We need a shielded RJ45 coupler's rear socket block, with the upper, releasable panel catch. Cord pull 50 N. Millimetres from its metal skin's rear face (y) and underside (z).

Plug: opening 11.9 × 6.8 at z 7, tab slots 6.3 and 4.06, catch at y 2.4, 6 clear behind. Panel: port's upper edge z 19.2, front y 24.8, entered toward +y; hold at least 0.6, release under 30 N. Rear skin: 14.1 × 15.6 inside, slid on from behind; top slot 10.5 wide from y 12.6; side tabs 2.7 wide, z 4.4 and 11.6, to y 20.7, inner faces x ±6.7; bottom laps 1.5 wide, x ±5.15, soldered to the front skin; earth fingers 2.6 wide, z 5.25 and 8.75, to y 6.2, tips pushed to x ±6.05. Front skin: top z 16, from y 17.6.

Front block: from y 16.5; side barbs, z 7, 3.1 wide, x ±5.9 to ±6.5, catch faces y 21.45, in recesses 6.6 high that end at y 23.25; top edge bevelled 10.6 wide, from z 15.25 at y 16.5 to z 15.75 at y 17.2. Board and contacts: 11 wide, z 11.65 to 14.7, from y 5.7 and 1.5; 0.46 legs, 1.02 pitch, fall 23° through y 10, z 8.5.

Flame class V0; 500,000 yearly.

The catch must flex at every fitting, so I mould it on as a cantilever in PA6 V0, which also suits the snap loops. The arm is 10.2 × 1.2 mm and 7.6 mm from throat to ridge. Its top lies at z 19.4 at the panel, so the port's edge keeps it bent by 0.2 mm, and the ridge, at z 20.1, holds by 0.7 mm. Riding in bends the arm by 0.9 mm, and 1.5 × 1.2 × 0.9 / 7.6² is 2.8% strain at every fitting, where I'd allow this nylon about 3%. A ridge at z 20.5 would hold by 1.1 mm, but bend the arm by 1.3 mm and strain it by 4.1%. I estimate 14 N to ride in with that higher ridge, so 14 × 0.9 / 1.3 = 9.7 N with this one, still to be tested: 9.7 × 7.6 / 2.45 = 30 MPa. There are 2.2 mm down to the front skin, while release takes about 0.9.

Two loops, 0.75 mm thick, reach over the barbs. They spread by 0.55 mm, and 1.5 × 0.75 × 0.55 / 5.2² is 2.3% strain, once in assembly. Their eyes end at y 21.7, which leaves 0.25 mm to click.

The mould opens along the socket, where a comb with 0.58 mm slots keeps the contact legs apart. Two slides form the eyes and a third the latch's top.

The model, in CadQuery:

```python
"""Rear housing."""

from math import cos, radians, sin, tan
import cadquery as cq

WIDTH, HEIGHT, LENGTH = 14.5, 16, 33
CATCH = 8.2  # from the coupler's front face to the latch's upright face
GAP, FIT, PLAY = 0.05, 0.15, 0.2  # at seams and under the shells' walls; in guides; beside the laps
JACK_W, JACK_H, JACK_Z = 11.9, 6.8, 7
KEY_W, KEY_Z, SLOT_W = 6.3, 2, 4.06
SLOT_Z = 0.8
SHOULDER_Y, STOP_Y, NOSE_Z = 2.4, 8.9, 6.2  # latch shoulders, plug stop and room for the plug's nose
PITCH = 1.02
FLOOR_Z, ROOF_Z = JACK_Z - JACK_H / 2, JACK_Z + JACK_H / 2
PIN_X = {pin: (pin - 4.5) * PITCH for pin in range(1, 9)}
SHEET = 0.2
BEND_R = 0.2
SKIN = SHEET / 2
REAR_DEPTH = 17.5
FINGER_W = 2.6
FINGER_PITCH = 3.5
JOGGLE_ANGLE = 35
TAB_Y = 20.7
PIP_H = 0.15
LAP_W = 1.5
LAP_X = 5.15
FINGER_Z = (JACK_Z - FINGER_PITCH / 2, JACK_Z + FINGER_PITCH / 2)
DRAFT, MOUTH_R, EDGE, CORNER_R = 0.5, 0.35, 0.3, 0.3
SHUT_ANGLE = 3  # lean of the windows in the socket's roof and floor, where the mould's halves shut on each other
MIDDLE = LENGTH / 2  # the halves meet here
WALL, BASE_Z, RAMP_Y, RAMP_ANGLE = 1.1, 1.2, 6, 3
LEAD_X = 6.55  # the face is chamfered beyond this, to lead the shell on
RECESS_X, RECESS_Y = 6.14, 6.8  # grooves for the ground fingers
ROOM_W, CEILING_Z, CHAMBER_W, GUIDE_W = 8.3, 14.8, 10.2, 11.1
COMB_T, COMB_SLOT, POINT_L, POINT_W = 1.2, 0.58, 0.5, 0.1  # the teeth are pointed toward the contacts' way in
CORE_W, CORE_H, CORE_X = 1.1, 3.4, 5.55  # coring over the socket
CHANNEL_W, CHANNEL_Z = LAP_W + 2 * PLAY, 2.7  # coring under it, which keeps the nylon off the soldered laps
LOOP_L, LOOP_W, LOOP_T, EYE_L, EYE_W = 6.6, 6.4, 0.75, 5.2, 3.4  # the rear half's two snap loops
LATCH_W, ROOT_Y, PARTING_Y, THROAT_Y, TIP_Y = 10.2, 13.7, 15.6, 17.2, 27.3
ARM_Z, ARM_T, ARM_RISE, BACK_R, THROAT_R = 19.3, 1.2, 0.5, 1.8, 0.7
RIDGE_Z, RIDGE_LAND, TIP_T, LATCH_R = 20.1, 0.4, 0.3, 0.15  # a higher ridge would overstrain the arm as it rides in
LUG_W, LUG_H = 0.4, 0.3
ROOT_WALL, ROOT_CORE_H, ROOT_CORE_R = 1.3, 1.1, 0.5  # the root is cored from the throat, below its radius
CORBEL_H = 0.5  # where it overhangs the housing's end
STRIP = 0.35
SLOPE = 23
HEEL = (1.1, 12.3)
BOARD_L = 21.6
BOARD_T = 0.8
BOARD_Z = 13.55
INSERT_Y = MIDDLE - BOARD_L / 2
HOLDER_T = 1.9


def step(point, length, angle):
    """The point that lies length further on, at angle from the first axis."""
    return point[0] + length * cos(radians(angle)), point[1] + length * sin(radians(angle))


def joggled(wall, offset):
    """The middle line of a tab that steps in from a wall of the rear shell, as (across, y)."""
    corner = (wall, REAR_DEPTH + SHEET)
    foot = step(corner, offset / sin(radians(JOGGLE_ANGLE)), 90 + JOGGLE_ANGLE)
    return [(wall, REAR_DEPTH), corner, foot, (foot[0], TAB_Y)]


TAB_PATH = joggled(WIDTH / 2 - SKIN, SHEET + PIP_H)
SEAT_X = TAB_PATH[-1][0] - SKIN


def mirrored(half):
    """A whole outline from its right half."""
    return half + [(-x, *rest) for x, *rest in reversed(half)]


def section(width, height, radius):
    """A rectangle, with rounded corners if there is a radius."""
    sketch = cq.Sketch().rect(width, height)
    return sketch.vertices().fillet(radius) if radius else sketch


def tapered(width, low, high, start, end, x=0, radius=0, angle=DRAFT):
    """A box along y that has these sizes at y = start and narrows to y = end."""
    inset = abs(end - start) * tan(radians(angle))
    height = high - low
    wide = section(width, height, radius)
    narrow = section(width - 2 * inset, height - 2 * inset, radius and radius - inset)
    return (
        cq.Workplane("XZ", origin=(x, start, (low + high) / 2))
        .placeSketch(wide, narrow.moved(cq.Location(cq.Vector(0, 0, start - end))))
        .loft()
    )


def drafted(width, low, high, small, big, x=0, radius=CORNER_R, angle=DRAFT):
    """A box along y that has these sizes at y = small and opens with the draft to y = big."""
    grow = abs(big - small) * tan(radians(angle))
    return tapered(width + 2 * grow, low - grow, high + grow, big, small, x, radius, angle)


def above(z, angle):
    """The space above a plane that starts from this z at y = 0 and rises along y."""
    outline = [(0, z), (LENGTH, z + LENGTH * tan(radians(angle))), (LENGTH, 2 * HEIGHT), (0, 2 * HEIGHT)]
    return cq.Workplane("YZ").polyline(outline).close().extrude(WIDTH, both=True)


def tab_slot():
    """The slot for the plug's tab. Behind the shoulders it narrows, and runs out in the floor."""
    return (
        drafted(SLOT_W, 0, FLOOR_Z, SHOULDER_Y, SHEET, radius=0)
        .union(tapered(SLOT_W, 0, FLOOR_Z, SHOULDER_Y, RAMP_Y, angle=SHUT_ANGLE))
        .intersect(above(SLOT_Z, RAMP_ANGLE))
    )


def socket():
    """The room that opens to the mouth: plug, latch slots and finger grooves."""
    room = (
        tab_slot()
        .union(drafted(KEY_W, KEY_Z, JACK_Z, SHOULDER_Y, SHEET, radius=0))
        .union(drafted(JACK_W, FLOOR_Z, ROOF_Z, STOP_Y, SHEET, radius=0))
    )
    half = FINGER_W / 2 + SKIN
    lead_x = RECESS_X + BEND_R
    for z in FINGER_Z:
        room = room.union(drafted(2 * RECESS_X, z - half, z + half, RECESS_Y, SHEET, radius=0))
        lead = (
            cq.Workplane("XY", origin=(0, SHEET, z))
            .polyline(mirrored([(lead_x, 0), (lead_x - 2 * EDGE, 2 * EDGE)]))
            .close()
            .extrude(half, both=True)
        )
        room = room.union(lead)
    return room


def chamber():
    """The room that opens to the middle, behind the latch shoulders and round the contacts"""
    comb_back = STOP_Y + COMB_T
    rest_z = HEEL[1] - (comb_back - HEEL[0]) * tan(radians(SLOPE)) - STRIP / 2 / cos(radians(SLOPE))
    lintel_y = SHEET + WALL
    lintel_z = ROOF_Z + (STOP_Y - lintel_y) * tan(radians(DRAFT))
    # behind the latch shoulders; the floor's edges lean as far as the plug stop
    lean = (STOP_Y - SHOULDER_Y) * tan(radians(SHUT_ANGLE))
    room = (
        drafted(KEY_W, FLOOR_Z - EDGE, NOSE_Z, SHOULDER_Y, STOP_Y, radius=0, angle=SHUT_ANGLE)
        .union(drafted(KEY_W + 2 * lean, FLOOR_Z - EDGE - lean, NOSE_Z + lean, STOP_Y, MIDDLE, radius=0))
        .union(drafted(KEY_W, BASE_Z, FLOOR_Z + EDGE, SHOULDER_Y, MIDDLE))
    )
    # room for the contacts' bows and solder tails
    room = room.union(
        drafted(ROOM_W, lintel_z, HEIGHT, lintel_y, MIDDLE, radius=0, angle=SHUT_ANGLE)
    ).cut(above(CEILING_Z, DRAFT))
    # guides, against whose roof the contacts press the board
    room = room.union(
        drafted(GUIDE_W, BOARD_Z - HOLDER_T - FIT, BOARD_Z + BOARD_T, INSERT_Y - FIT, MIDDLE, radius=0)
    )
    room = room.union(drafted(CHAMBER_W, FLOOR_Z, ROOF_Z, comb_back, MIDDLE))
    # flared comb slots in the plug stop; the contacts' tips rest on their floors
    half = [(COMB_SLOT / 2, STOP_Y), (COMB_SLOT / 2, comb_back - POINT_L), ((PITCH - POINT_W) / 2, comb_back)]
    slot = (
        cq.Workplane("XY", origin=(0, 0, rest_z))
        .polyline(mirrored(half))
        .close()
        .extrude(ROOF_Z - rest_z)
    )
    for x in PIN_X.values():
        room = room.union(slot.translate((x, 0, 0)))
    return room


def housing(parting):
    """What both housings have. The outside is drafted both ways from y = parting."""
    inset = SHEET + GAP
    body = (
        tapered(WIDTH - 2 * inset, inset, HEIGHT - inset, parting, SHEET, radius=EDGE)
        .union(tapered(WIDTH - 2 * inset, inset, HEIGHT - inset, parting, MIDDLE, radius=EDGE))
        .cut(socket())
    )
    body = (
        body.faces("<Y")
        .edges()
        .filter(lambda edge: abs(edge.Center().x) < JACK_W / 2 and BASE_Z < edge.Center().z < CEILING_Z)
        .fillet(MOUTH_R)
    )
    body = body.cut(chamber())
    for side in (-1, 1):
        body = body.cut(drafted(CORE_W, CEILING_Z - CORE_H, CEILING_Z, INSERT_Y - WALL, SHEET, side * CORE_X))
        for end in (SHEET, MIDDLE):
            body = body.cut(drafted(CHANNEL_W, -WALL, CHANNEL_Z, parting, end, side * LAP_X))
    lead = (
        cq.Workplane("XY")
        .polyline([(LEAD_X, SHEET), (WIDTH / 2, SHEET), (WIDTH / 2, SHEET + WIDTH / 2 - LEAD_X)])
        .close()
        .extrude(HEIGHT)
    )
    return body.cut(lead).cut(lead.mirror("YZ"))


def arm_top(y):
    return ARM_Z + (y - ROOT_Y) * tan(radians(ARM_RISE))


def latch_plan():
    """The latch seen from above: its sides are drafted both ways from the parting line."""
    half = [(LATCH_W / 2 - abs(y - PARTING_Y) * tan(radians(DRAFT)), y) for y in (ROOT_Y, PARTING_Y, TIP_Y)]
    return cq.Workplane("XY").polyline(mirrored(half)).close().extrude(2 * HEIGHT)


def root_core():
    low = HEIGHT + SHEET
    return drafted(LATCH_W - 2 * ROOT_WALL, low, low + ROOT_CORE_H, ROOT_Y + ROOT_WALL, THROAT_Y + THROAT_R, radius=ROOT_CORE_R)


def latch():
    ridge, seat, under_tip = LENGTH - CATCH, HEIGHT - SHEET, arm_top(TIP_Y) - ARM_T
    points = [
        (ROOT_Y, seat - CORBEL_H), (MIDDLE, seat - CORBEL_H), (THROAT_Y, seat),
        (THROAT_Y, arm_top(THROAT_Y) - ARM_T), (TIP_Y, under_tip), (TIP_Y, under_tip + TIP_T),
        (ridge + RIDGE_LAND, RIDGE_Z), (ridge, RIDGE_Z), (ridge, arm_top(ridge)), (ROOT_Y, ARM_Z),
    ]
    profile = (
        cq.Sketch()
        .polygon([*points, points[0]])
        .vertices(cq.selectors.NearestToPointSelector((ROOT_Y, ARM_Z, 0)))
        .fillet(BACK_R)
        .reset()
        .vertices(cq.selectors.NearestToPointSelector((THROAT_Y, ARM_Z - ARM_T, 0)))
        .fillet(THROAT_R)
        .reset()
        .vertices(cq.selectors.BoxSelector((ridge - EDGE, 0, -1), (LENGTH, 2 * HEIGHT, 1)))
        .fillet(LATCH_R)
        .reset()
    )
    arm = cq.Workplane("YZ").placeSketch(profile).extrude(LATCH_W / 2, both=True).intersect(latch_plan())
    # lugs hold the shell's top down
    lugs = cq.Workplane("XY", origin=(0, PARTING_Y, HEIGHT + SKIN)).box(
        LATCH_W + 2 * LUG_W, THROAT_Y - PARTING_Y, LUG_H, centered=(True, False, False)
    )
    return arm.union(lugs).cut(root_core())


def eyes():
    """The openings of the two snap loops"""
    return (
        cq.Workplane("XY", origin=(0, MIDDLE, JACK_Z))
        .pushPoints([(-SEAT_X, 0), (SEAT_X, 0)])
        .box(2 * LOOP_T, EYE_L, EYE_W, centered=(True, False, True))
    )


rear = housing(PARTING_Y)
for side in (-1, 1):
    rear = rear.union(
        tapered(
            LOOP_T, JACK_Z - LOOP_W / 2, JACK_Z + LOOP_W / 2, MIDDLE, MIDDLE + LOOP_L, side * (SEAT_X - LOOP_T / 2)
        )
    )
rear = rear.faces(">Y").edges().chamfer(BEND_R).cut(eyes()).union(latch())

result = rear
```
